Two small push keys, start and reset, sit on a chiller's control panel, which makes 800 a year. Each works through a 14 × 8 mm opening with 2 mm corners in a 1.2 mm steel panel covered by a 0.5 mm film, and rests on a switch whose plunger ends 3 mm behind the panel's rear face, moves 0.25 mm and needs about 2 N. The key must not fall out or hold the switch down, a finger should feel it above the film, and behind the panel it has 20 × 14 mm of room.

Nothing fastens the key: it is trapped between panel and switch. A brim of 16 × 10 mm behind the panel is 1 mm larger than the opening on every side, so the key can't be pulled out, even when it sits over to one side.

The brim stops 0.5 mm short of the panel. That is twice the switch's travel, and it absorbs errors in print, panel and board that would otherwise keep the switch pressed.

The cap itself is 13.4 × 7.4 mm, 0.3 mm clear all round, so it slides without catching on the film. It stands 0.5 mm above the film and stays 0.25 mm proud when pushed. The brim is 2.5 mm thick and presses on the plunger with a flat face.

It is printed in PA12 powder. The material is tough and slides well on the panel's edge, and 800 small caps a year don't have to pay for a mould.

The model, in CadQuery:

```python
"""Run key. z = 0 is the steel panel's front face, under the film, and z points out toward the finger."""

import cadquery as cq

SKIN = 1.2
FILM = 0.5
RUN_KEY = (14, 8)
KEY_POST = 8
SWITCH_H = 5
KEY_PLAY = 0.5  # between a cap's brim and the panel, so that no tolerance holds a switch down


def grown(size, by):
    return size[0] + by, size[1] + by


def pad(size, r, zs):
    """A rectangle with round corners, from one height to another."""
    return (
        cq.Workplane("XY", origin=(0, 0, zs[0]))
        .rect(*size)
        .extrude(zs[1] - zs[0])
        .edges("|Z")
        .fillet(r)
    )


size = RUN_KEY

cap = pad(grown(size, -0.6), 1.7, (-SKIN - KEY_PLAY, FILM + 0.5)).union(
    pad(grown(size, 2), 2, (-SKIN - KEY_POST + SWITCH_H, -SKIN - KEY_PLAY))
)

result = cap
```
